Design the cover of a robot arm's base. It encloses a computer and clamps the arm's fixed column. Datum: column axis at the mounting face, y to the rear.

- Floor: 2 mm thick, radius 47.5, with a nose 61 wide to y = −56.
- Column: a Ø48 tube rises through the top. Its flange ends 48.5 mm up. Tapping screws 2.9 mm come up through it at (±35.5, ±17.5) and end 56 mm up.
- Socket panel: 2 mm thick, 56.6 wide at the foot, top 56.5 mm up, front face at y = −53.8. It has no screws of its own.
- Two video sockets on the left at y = 7.2 and −6.3, 10 to 13.5 mm up.
- Memory card, drawn out at the rear, 7 to 9 mm up.
- Fan 25 mm square near the rear wall, top edge 35 mm up, nothing yet above it. It needs outside air.
- The column tips with up to 2.9 N m.
- 2,000 a year.

The cover goes on last, from above, so every opening in its side can run down to the lower rim. The panel's arch, the video notch (26 mm wide, top 17 mm up), the card notch (22 mm wide, top 10 mm up) and three air slots (2.2 mm wide at the top, 5.3 mm where they meet the card notch) all do. One core forms them, and the mould needs no slides.

The material is ABS with 2 mm walls, 1.3 mm at the front, and 1° of outside draft. The roof's inner face is 57.1 mm up, just above the screw tips. Four bosses reach down from it to the column's flange. The screws get 7.5 mm of thread there and clamp flange and cover together, at 2.9 / (2 × 0.035) = 41 N each under the tipping moment.

The arch is 54.4 mm wide at the foot, so it overlaps the panel by 1.1 mm a side there. A rib behind the panel's top edge traps it without screws. Another rib ends 0.2 mm above the fan and keeps it down. A 2 mm collar surrounds the column with 0.15 mm of clearance.

The part in FreeCAD (millimetres):

```python
"""Base housing."""

import math
import FreeCAD as App
import Part
from FreeCAD import Vector

SHOULDER_HEIGHT = 131.56  # mounting face to J2
COLUMN_HEIGHT = 70.42  # the base's top to J2
WALL = 2
DRAFT = 1
RIB_DRAFT = 0.5
SHUT_OFF = 4  # slope where the core meets the cavity
RIB = 1.4
GAP = 0.2  # between the floor and the rim, and between the fan and its rib
COLUMN_R = 24
COLUMN_FOOT = 45.5
EAR = 3
BASE_R, BASE_EDGE, BASE_BLEND = 47.5, 10, 14
NOSE, NOSE_WIDE, FRONT_WALL, BASE_CORE_DRAFT = 56, 61, 1.3, 0.9
BASE_COLLAR, BASE_BORE_R = (29, 2), COLUMN_R + 0.15  # the collar's radius at its foot, and its height
BASE_HIGH = SHOULDER_HEIGHT - COLUMN_HEIGHT - BASE_COLLAR[1]
FLOOR = 2
ARCH_WIDE, ARCH_HIGH, ARCH_R = 54.4, 55.4, 7
VIDEO_NOTCH, VENT, VENT_PITCH, VENTS = (26, 17), (2.2, 32), 12.5, 3  # cooling air comes in at the vents and leaves by the notch
CARD_NOTCH = (22, 10)  # the memory card is drawn out through it, under the fan
FAN_SIDE = 25
FAN_Y = 36.8
FAN_Z = 22.5
POSTS = [(x, y) for x in (-35.5, 35.5) for y in (-17.5, 17.5)]  # clear of the computer's side sockets
PANEL_Y = -53.8  # its front face
PI_FRONT = PANEL_Y + WALL
UP = Vector(0, 0, 1)


def slope(degrees):
    return math.tan(math.radians(degrees))


def fin(x0, x1, y0, y1, z0, z1, draft=RIB_DRAFT):
    """A rib that is thickest at its root z1, and has the given sizes at its tip z0."""
    levels = []
    for z in (z0, z1):
        run = abs(z - z0) * slope(draft)
        a, b, c, d = x0 - run, x1 + run, y0 - run, y1 + run
        levels.append(Part.makePolygon([Vector(a, c, z), Vector(b, c, z), Vector(b, d, z), Vector(a, d, z), Vector(a, c, z)]))
    return Part.makeLoft(levels, True, True)


def peg(x, y, d, z0, z1, draft=RIB_DRAFT):
    """A round boss or core pin: d across at z0, and wider toward z1."""
    high = abs(z1 - z0)
    return Part.makeCone(d / 2, d / 2 + slope(draft) * high, high, Vector(x, y, z0), Vector(0, 0, z1 - z0))


def turned(*outline):
    """A piece turned about z from its (radius, z) outline."""
    points = [Vector(r, 0, z) for r, z in outline]
    return Part.Face(Part.makePolygon(points + points[:1])).revolve(Vector(0, 0, 0), UP, 360)


# centre of the blend between the circle and the port face's sides
BLEND_X = NOSE_WIDE / 2 + BASE_BLEND
BLEND_Y = -math.sqrt((BASE_R + BASE_BLEND) ** 2 - BLEND_X ** 2)


def base_plan(inset, front_inset, z):
    """The corners of the base's outline: a circle that blends into the port face."""
    side, front = NOSE_WIDE / 2 - inset, NOSE - front_inset
    k = (BASE_R - inset) / (BASE_R + BASE_BLEND)
    right = [(side, -front), (side, BLEND_Y), (k * BLEND_X, k * BLEND_Y)]
    left = [(-x, y) for x, y in reversed(right)]
    return [Vector(x, y, z) for x, y in right + left]


def base_body(inset, front_inset, draft):
    start, top = FLOOR + GAP, BASE_HIGH - inset
    run = (top - start) * slope(draft)
    low = base_plan(inset, front_inset, start)
    high = base_plan(inset + run, front_inset + run, top)

    def flat(i, j):
        return Part.Face(Part.makePolygon([low[i], low[j], high[j], high[i], low[i]]))

    def round_wall(i, x, y, angle):
        return Part.LineSegment(low[i], high[i]).toShape().revolve(Vector(x, y, 0), UP, angle)

    turn = math.degrees(math.atan2(-BLEND_Y, BLEND_X))
    faces = [
        flat(0, 1),
        round_wall(2, BLEND_X, BLEND_Y, turn),
        round_wall(2, 0, 0, 180 + 2 * turn),
        round_wall(4, -BLEND_X, BLEND_Y, turn),
        flat(4, 5),
        flat(5, 0),
    ]
    caps = []
    for z in (start, top):
        rim = [e for face in faces for e in face.Edges if abs(e.CenterOfMass.z - z) < 0.01]
        caps.append(Part.Face(Part.Wire(Part.sortEdges(rim)[0])))
    skin = Part.makeCompound(faces + caps)
    skin.sewShape()
    body = Part.makeSolid(skin.Shells[0])
    # the top's edges, but for the one over the port face
    edges = [e for e in body.Edges if abs(e.CenterOfMass.z - top) < 0.01 and e.CenterOfMass.y > -NOSE + 6]
    return body.makeFillet(BASE_EDGE - inset, edges)


def base_openings():
    """The arch for the port panel, the notches for the video plugs and the memory card, and the vents; all open downward."""
    foot, head, y = ARCH_WIDE / 2, ARCH_WIDE / 2 - ARCH_HIGH * slope(RIB_DRAFT), -(NOSE - 4)
    outline = Part.makePolygon([Vector(-foot, y, 0), Vector(foot, y, 0), Vector(head, y, ARCH_HIGH), Vector(-head, y, ARCH_HIGH), Vector(-foot, y, 0)])
    arch = Part.Face(outline).extrude(Vector(0, -10, 0))
    arch = arch.makeFillet(ARCH_R, [e for e in arch.Edges if e.CenterOfMass.z > ARCH_HIGH - 0.1 and abs(e.CenterOfMass.x) > 1])
    wide, high = VIDEO_NOTCH
    notches = [fin(-BASE_R - 0.5, -BASE_R + 6, -wide / 2, wide / 2, high, 0, SHUT_OFF)]
    wide, high = CARD_NOTCH
    notches.append(fin(-wide / 2, wide / 2, BASE_R - 6, BASE_R + 0.5, high, 0, SHUT_OFF))
    wide, high = VENT
    vent = fin(-wide / 2, wide / 2, BASE_R - 4, BASE_R + 0.5, high, 0, SHUT_OFF)
    return [arch, *notches, *[vent.rotated(Vector(0, 0, 0), UP, (k - VENTS // 2) * VENT_PITCH) for k in range(VENTS)]]


def column_bore():
    return peg(0, 0, 2 * BASE_BORE_R, BASE_HIGH + BASE_COLLAR[1], BASE_HIGH - WALL - 1)


collar_r, collar = BASE_COLLAR
bore, roof = BASE_BORE_R, BASE_HIGH - WALL
housing = base_body(0, 0, DRAFT)
housing = housing.fuse(turned((0, BASE_HIGH), (collar_r, BASE_HIGH), (bore + 1.8, BASE_HIGH + collar / 2), (bore + 0.8, BASE_HIGH + collar), (0, BASE_HIGH + collar))).removeSplitter()
housing = housing.cut(base_body(WALL, FRONT_WALL, BASE_CORE_DRAFT))
housing = housing.cut(column_bore())
housing = housing.multiFuse([peg(x, y, 6, COLUMN_FOOT + EAR, roof) for x, y in POSTS]).removeSplitter()
for x, y in POSTS:
    housing = housing.cut(peg(x, y, 2.2, roof - 0.5, COLUMN_FOOT + EAR - 1))
housing = housing.fuse(fin(-15, 15, PI_FRONT + 0.1, PI_FRONT + 0.1 + RIB, roof - 2.5, roof + 0.5)).removeSplitter()  # backs the panel
fan_rib = fin(-0.6, 0.6, FAN_Y + 2, BASE_R, FAN_Z + FAN_SIDE / 2 + GAP, BASE_HIGH).common(base_body(WALL / 2, FRONT_WALL, DRAFT))
housing = housing.fuse(fan_rib).removeSplitter()  # holds the fan down
for opening in base_openings():
    housing = housing.cut(opening)

result = housing.removeSplitter()
Part.show(result)
```
